Sleeve round one plunger of a 241 bar pump, between crankcase and head. It backs the high-pressure packings and collects what they let past. Datum: crankcase face, y toward the head, in mm.
- Plunger Ø18, sliding.
- Crankcase: bore Ø31 behind the face. A plastic sleeve, Ø26.8 at its tip, comes up to y 0 from behind.
- Head: Ø35.5 to y 5; Ø30 from y 8.5 to 18.8; Ø24 beyond. A drain to the supply opens in the Ø30 bore, below, at y 15.8.
- Two V-packings 18 × 24 with 90° heels; the first heel's tip is at y 20.5. They push back with 4.8 kN.
- Low-pressure seal 18 × 24 × 5, at the crankcase end; supply up to 4 bar.
- Neighbouring plungers 35 apart.
- Fresh water, 60 °C.
- 24,000 a year.

Everything here is round and grooved, so the case is turned from brass C360, which suits water and cuts fast. The V-seat is turned too, the cross hole drilled, and 5 µm of nickel added.

The nose, 23.95 mm across, enters the packing bore and ends in a 90° V that supports the first heel directly; no separate support ring is needed. A 34.6 mm flange takes the 4.8 kN to the crankcase at about 30 MPa and still clears the next case by 0.4 mm. Behind it a 30.9 mm ring centres the case in the crankcase, with a small undercut so that the flange seats flat.

Weepage gathers in a groove inside the 18.3 mm bore, passes a 2.5 mm cross hole to a groove outside, and meets the drain. The low-pressure seal stops it along the plunger. An O-ring between drain and flange, squeezed 20%, stops it round the outside.

CAD program (CadQuery, mm):

```python
"""Seal case. The brief's y is z here, from the same crankcase face."""

import cadquery as cq

GLAND = 1.6
GROOVE = 2.65
LEAD_IN = 0.4  # of a bore that a seal is pushed into, at 30 degrees
POCKET_D = 31
PLUNGER_D = 18
PLUNGER_BORE = ((30, 10.3), (24, 22), (22, 47))
SEAL_CASE_D, SEAL_CASE_LENGTH, SEAL_CASE_FLANGE, SEAL_CASE_BORE = PLUNGER_BORE[0][0] - 0.05, 18.5, (34.6, 4), 18.3
SEAL_CASE_NOSE, SEAL_CASE_RING = (PLUNGER_BORE[1][0] - 0.05, 3.15), (POCKET_D - 0.1, 27.6, 3)  # the nose is the packings' female adapter, the ring centres in the crankcase
UNDERCUT, NOSE_TOP, VEE_DEPTH, VEE_R = (0.7, 0.2), SEAL_CASE_LENGTH + SEAL_CASE_NOSE[1], 1.15, (PLUNGER_D + PLUNGER_BORE[1][0]) / 4
LOW_SEAL, SEAL_CASE_GROOVES, WEEP_D = (24, 5), (10, 14.2), 2.5
PACKING_AT = NOSE_TOP - VEE_DEPTH


def grooved(radius, root, start, width=GROOVE):
    """Four corners of a groove in a rising profile."""
    return [(radius, start), (root, start), (root, start + width), (radius, start + width)]


body, root, flange, flange_t = SEAL_CASE_D / 2, PLUNGER_BORE[0][0] / 2 - GLAND, SEAL_CASE_FLANGE[0] / 2, SEAL_CASE_FLANGE[1]
bore, seal, nose, weep = SEAL_CASE_BORE / 2, LOW_SEAL[0] / 2, SEAL_CASE_NOSE[0] / 2, SEAL_CASE_GROOVES[1]
outer, inner, rear = SEAL_CASE_RING[0] / 2, SEAL_CASE_RING[1] / 2, -SEAL_CASE_RING[2]

profile = [
    (seal + LEAD_IN, 0), (inner, 0), (inner, rear), (outer - 0.3, rear), (outer, rear + 0.5),
    *grooved(outer, outer - UNDERCUT[1], -UNDERCUT[0], UNDERCUT[0])[:3],
    (flange - 0.2, 0), (flange, 0.2), (flange, flange_t), (body, flange_t),
    *grooved(body, root, SEAL_CASE_GROOVES[0]), *grooved(body, root, weep),
    (body, SEAL_CASE_LENGTH), (nose, SEAL_CASE_LENGTH), (nose, NOSE_TOP),
    (VEE_R + VEE_DEPTH, NOSE_TOP), (VEE_R, PACKING_AT), (VEE_R - VEE_DEPTH, NOSE_TOP),
    (bore, NOSE_TOP), *grooved(bore, bore + 1, weep)[::-1],
    (bore, LOW_SEAL[1]), (seal, LOW_SEAL[1]), (seal, 0.7),
]
case = cq.Workplane("XZ").polyline(profile).close().revolve(360, (0, 0, 0), (0, 1, 0))

weep_hole = cq.Workplane("XZ", origin=(0, 0, weep + GROOVE / 2)).circle(WEEP_D / 2).extrude(20, both=True)

result = case.cut(weep_hole)
```
